Rain and dust get into a mower's control box along the two sloping side edges of its lid. We need something to close them, one for each edge, so 800 a year.

With the lid screwed down, a gap of 1 mm remains between its underside and the box's side lip, which is 22 mm wide. The lip starts 5 mm from the front end and stops 47 mm short of the rear end. Behind it comes a notch, 3 mm wide and 3 mm deep, and then the 1.5 mm edge of the side wall, level with the lip, which stops 8 mm short of the rear end. At both ends the wall lies 4 mm under the lid. Each edge is 196 mm long, measured up the slope from the front, and the lid folds down at both ends with an outside radius of 3 mm. One M5 screw passes through into a nut pressed into the lip, 100 mm from the front end and 11.5 mm in from the side edge.

The lid comes off for battery work, and whatever you design should come away with it. Expect sun, vibration and air at 40 °C.

A soft strip has to fill 1 mm without bowing the lid on its single screw. I choose soft closed-cell EPDM foam, which keeps water out where open-cell foam would soak it up, and stands the sun. It is 1.5 mm thick: closing the gap squeezes it by a third, which keeps it in contact with little force.

It is cut with a steel-rule die from self-adhesive sheet, and the adhesive face goes to the lid, so that it lifts off with it. The screw's hole is off centre both ways, so the two edges take mirror-image strips, 400 of each a year. One die cuts both, with the sheet's adhesive up for one hand and down for the other. The strip is 20 mm wide, flush with the lid's side edge and just inside the 22 mm lip. It runs from 5 to 190 mm up the slope, which keeps both ends on flat metal, clear of the folds. Towards the rear only the side wall's edge presses into it, so that stretch needs a spray test.

Foam alone would leave three openings on each side: the notch behind the lip, into which it would swell by only 0.5 mm of the 3 mm, and the 4 mm high gaps at the two ends. They are filled with silicone on the lid, shaped by closing it over a release film laid on the box, so that the filling lifts off with the lid. It is a neutral-cure grade, which gives off no acid to the electronics. Over the notch the strip has a cut-out, 5 mm wide and 5 mm deep from its outer edge, so that the silicone there grips the lid and not the foam. That is 1 mm more than the notch at each side, for a strip stuck on slightly out of place.

A 9.5 mm hole lets the screw through, with foam all round it. That keeps water from spreading over the lip, but not from following the thread down into the box, so the screw needs a sealing washer under its head.

A 5.5 mm hole would clear the screw, but then only foam would hold the lid off the lip, and tightening the screw would crush the strip there and bow the lid into the 1 mm gap. So the hole is wide enough to take a plain M5 washer, 10 mm across and 1 mm thick, as a spacer. The foam grips the washer, so that it lifts off with the lid, and is still 3.5 mm wide beside it. The strip's four outer corners are rounded to 1 mm.

The part in build123d (millimetres):

```python
"""Lid seal. The origin is the lid's screw; the outer edge lies toward +x. y runs up the slope. As drawn it is for the right edge, seen from the front, with the adhesive on top (+z); the left edge's strip has it underneath."""

from build123d import *

SPACER_HOLE = 9.5  # grips a plain M5 washer, 10 across and 1 thick, that holds the lid off the lip
BOX_W = 355
LID_SCREW_X = 166
LID_SCREW_S = 100
LID_SEAL_S = (5, 190)
LID_SEAL_W = 20
LID_SEAL_T = 1.5
CUTOUT_S, CUTOUT_DEPTH = (148, 153), 5  # over the notch behind the lip, for silicone on the lid; depth from the outer edge

with BuildPart() as seal:
    with BuildSketch():
        with Locations((BOX_W / 2 - LID_SCREW_X - LID_SEAL_W / 2, sum(LID_SEAL_S) / 2 - LID_SCREW_S)):
            RectangleRounded(LID_SEAL_W, LID_SEAL_S[1] - LID_SEAL_S[0], 1)
        with Locations((BOX_W / 2 - LID_SCREW_X, sum(CUTOUT_S) / 2 - LID_SCREW_S)):
            Rectangle(2 * CUTOUT_DEPTH, CUTOUT_S[1] - CUTOUT_S[0], mode=Mode.SUBTRACT)
        Circle(SPACER_HOLE / 2, mode=Mode.SUBTRACT)
    extrude(amount=LID_SEAL_T / 2, both=True)

result = seal.part
```
